- Protects a motor's winding leads where they pass from the housing into the connector box above.
- Three leads of 4.4 mm and two of 2 mm go through.
- The joint between housing and box is the datum. Both have a round-ended opening of 24 x 10 mm, 5 mm long upwards through the box's floor and at least 8 mm long downwards through the housing's wall.
- In the housing, the opening has a recess at the joint: 26 x 12 mm and 1.5 mm deep.
- In the box, a screw boss overhangs one long side of the opening by 0.9 mm, from 5.5 mm above the joint upwards. Its lower edge is milled too.
- The edges are milled aluminium. The leads carry up to 750 V and shake with the machine.
- Housing up to 110 °C, winding about 130 °C.
- The box is screwed down after the sleeve is in; 3,000 a year.

Milled edges would wear through a lead's insulation in time, so the sleeve lines both openings and stands out past them, from 7 mm above the joint to 10 mm below. Silicone stands the heat and is soft enough to push in by hand. It is moulded in one piece.

A sleeve from only 5 mm above the joint to 8 mm below would leave the outer edges bare. At the top it would end flush with the box's floor, just under the edge of the boss. At the bottom it would end up to 0.8 mm short, because the housing's bore is round and its wall is 8.8 mm thick at the ends of the opening. A lead that bends there could rub on aluminium. So the sleeve stands 2 mm above the floor, which is 1.5 mm past the boss's lower edge, and at least 1.2 mm out of the housing's wall. Its top 2 mm is only 22 x 8 mm outside, and passes the boss with 0.1 mm to spare.

The wall is 2 mm thick, and 1 mm at the narrow top, which leaves a bore of 20 x 6 mm throughout. Even side by side, the five leads need only about 17 mm, so they pass without being squeezed.

A collar of 26 x 12 mm, 1.5 mm thick, fills the recess at the joint. Once the box is down, the collar is caught between box and housing, and the sleeve cannot creep up or down with the leads. It needs no glue or clip.

CAD program (build123d, mm):

```python
"""Lead sleeve."""

from build123d import *

BOX_FLOOR = 5
LEAD_SLOT = (24, 10)
SLEEVE_WALL = 1  # at the narrow top, and twice that below; the collar stands out by as much
SLEEVE_COLLAR = 1.5
SLEEVE_TOP, SLEEVE_L = 7, 10  # above and below the joint, past the outer edges of both openings

with BuildPart() as sleeve:
    for grow, top, bottom, mode in (
            (2 * SLEEVE_WALL, 0, -SLEEVE_COLLAR, Mode.ADD), (0, BOX_FLOOR, -SLEEVE_L, Mode.ADD),
            (-2 * SLEEVE_WALL, SLEEVE_TOP, BOX_FLOOR, Mode.ADD),  # narrow top, to pass the box's screw boss
            (-4 * SLEEVE_WALL, SLEEVE_TOP, -SLEEVE_L, Mode.SUBTRACT)):
        with BuildSketch(Plane.XY.offset(top)):
            SlotOverall(LEAD_SLOT[0] + grow, LEAD_SLOT[1] + grow)
        extrude(amount=bottom - top, mode=mode)

result = sleeve.part
```
